A guard trough, 345 mm deep and 270 mm high, runs along the front of a lathe loader, and each of its two ends needs a closing panel. The trough's front sheet, 1.5 mm steel, meets the panel's front edge. A 40 mm square tube, which carries the trough, lies against the panel's inner face and leaves through the open back, between 1.5 and 41.5 mm below the top edge. The panel passes about 150 N of guard weight into it. Steel discs of 120 mm diameter must not get out, but the operator should see in. The air holds coolant mist. At two per loader, 300 are needed a year.

Seeing in and keeping a 120 mm disc in are settled by the holes: twelve squares of 46 mm with 10 mm corners, four along and three high. They lie at 80 and 70 mm pitch, which leaves webs of 34 and 24 mm. The upper row begins 42 mm below the top edge, just clear of the tube.

The panel is 1.5 mm DC01, laser-cut and folded, and painted after it is welded to front sheet and tube.

Its back edge would be free and floppy, so it has a 40 mm lip. The lip is only 184 mm high and stops 43 mm short of the top, where the tube passes. It stops equally short of the bottom, although nothing passes there: the panel is then the same either way up, and one part serves the left and the right end.

CAD program (CadQuery, mm):

```python
"""Trough end, laid on its outer face: x runs back from the front edge, y is 0 at mid-height, and z points into the trough."""

import cadquery as cq

SHEET, SHEET_R = 1.5, 2
MESH_PITCH = 70
MESH_HOLE = 46
TROUGH_HOLE_R = 10
TROUGH_H = 270
TROUGH_D = 345
TROUGH_END_MESH = (4, 3)
TROUGH_END_PITCH = 80
WIDE_LIP = 40
OUTRIGGER_W = 40


def perforations(middle, counts, corner, pitch=MESH_PITCH):
    hole = cq.Sketch().rect(MESH_HOLE, MESH_HOLE).vertices().fillet(corner)
    return (
        cq.Workplane("XY", origin=(middle, 0, -1))
        .rarray(pitch, MESH_PITCH, *counts)
        .placeSketch(hole)
        .extrude(SHEET + 2)
    )


def angle(start, end, lip, half_width):
    """A sheet with one square bend, its outer face on z = 0 and x = end."""
    outer_r = SHEET_R + SHEET
    return (
        cq.Workplane("XZ")
        .moveTo(start, 0)
        .lineTo(end - outer_r, 0)
        .tangentArcPoint((end, outer_r), relative=False)
        .lineTo(end, lip)
        .lineTo(end - SHEET, lip)
        .lineTo(end - SHEET, outer_r)
        .tangentArcPoint((end - outer_r, SHEET), relative=False)
        .lineTo(start, SHEET)
        .close()
        .extrude(half_width, both=True)
    )


def make_trough_end():
    return (
        cq.Workplane("XY")
        .box(TROUGH_D - SHEET - SHEET_R - 1, TROUGH_H, SHEET, centered=(False, True, False))
        .union(angle(0, TROUGH_D, WIDE_LIP, TROUGH_H / 2 - OUTRIGGER_W - 2 * SHEET))
        .cut(perforations(TROUGH_D / 2, TROUGH_END_MESH, TROUGH_HOLE_R, TROUGH_END_PITCH))
    )


result = make_trough_end()
```
